Under a sliding steel arm runs a profile rail. This part gives the rail a straight seat and carries one side of the measuring head beyond the arm's end. The datum is the rail's end at the head.

- Rail: size 20, 20 mm wide, 1,020 mm long, with 17 M5 screws at 60 mm pitch, the first at 30 mm. They reach 7 mm into the seat.
- Arm: tube 127 mm square, wall 4.76 mm, starting at 60 mm. The rail's middle lies 13.5 mm inside the arm's outer side.
- A second rail runs parallel, its seat 9.2 mm below the arm's face. Both seats must agree.
- The head's floor, 12 mm thick, is level with the arm's underside. M6 × 20 screws come down through it at -4 and +48 mm.
- Load: about 0.8 kN up or down at each rail block.
- Six a year.

A thin tube wall is neither flat enough for a rail nor thick enough for its threads. I weld on a flat bar, 25.4 × 12.7 mm, S235, sawn to 1,036 mm. It starts 16 mm ahead of the rail and ends with it.

After welding, the seat is milled to 9.2 mm in one holding with the other rail's seat. That removes the welding distortion and makes the two agree. Beside the seat a shoulder is left standing, 2.7 mm wide and 3.5 mm high. The rail is pushed against it and lies straight without measuring.

The bar is as wide as the place allows: its edge ends 0.8 mm inside the arm's side.

The bar runs 76 mm past the arm's end, under the head's floor. Two M6 threads take the floor's screws, which reach 8 mm in and stop 1.2 mm short of the rail. The second thread sits between two rail screws. Seat and threads are masked when the arm is painted.

The model, in FreeCAD:

```python
"""Arm strip. x = 0 is the bar's end at the head, 16 ahead of the rail's end; z = 0 lies on the arm's underside, z points down and y to the arm's outer side."""

import FreeCAD as App
import Part
from FreeCAD import Vector

STRIP_BAR, STRIP = 12.7, 9.2  # rail strips: flat bar, and the seat as milled after welding; what is left beside it is the rail's shoulder


def grid(xs, ys):
    return [(x, y) for x in xs for y in ys]


def shifted(spots, x, y):
    return [(u + x, v + y) for u, v in spots]


RAIL_PITCH = 60
RAIL = {20: dict(width=20)}


def rail_holes(length):
    count = int((length - 20) // RAIL_PITCH) + 1
    return [((length - RAIL_PITCH * (count - 1)) / 2 + RAIL_PITCH * k, 0) for k in range(count)]


RADIAL_RAIL_Y = 50
RADIAL_RAIL_X = 550
RADIAL_RAIL_LENGTH = 1020
ARM_STRIP_X = 534
ARM_STRIP = 25.4
FLOOR_SCREWS = grid((546, 598), (-RADIAL_RAIL_Y, RADIAL_RAIL_Y))


def drill(part, diameter, spots, at, depth):
    """Holes that go down from a face, which is given by its height."""
    return part.cut([Part.makeCylinder(diameter / 2, depth, Vector(x, y, at - depth)) for x, y in spots])


def strip_bar(length, width, size, bar=STRIP_BAR, seat_at=STRIP):
    """The rail lies on the seat, against the shoulder on its +y side."""
    edge = RAIL[size]["width"] / 2
    blank = Part.makeBox(length, width, bar, Vector(0, -width / 2, 0))
    seat = Part.makeBox(length, edge + width / 2, bar - seat_at, Vector(0, -width / 2, seat_at))
    return blank.cut(seat)


def arm_strip():
    start = RADIAL_RAIL_X - ARM_STRIP_X
    strip = strip_bar(start + RADIAL_RAIL_LENGTH, ARM_STRIP, 20)
    strip = drill(strip, 5, shifted(rail_holes(RADIAL_RAIL_LENGTH), start, 0), STRIP, STRIP)
    strip = drill(strip, 6, [(x - ARM_STRIP_X, 0) for x, y in FLOOR_SCREWS if y > 0], STRIP, STRIP)
    return strip.removeSplitter()


result = arm_strip()
Part.show(result)
```
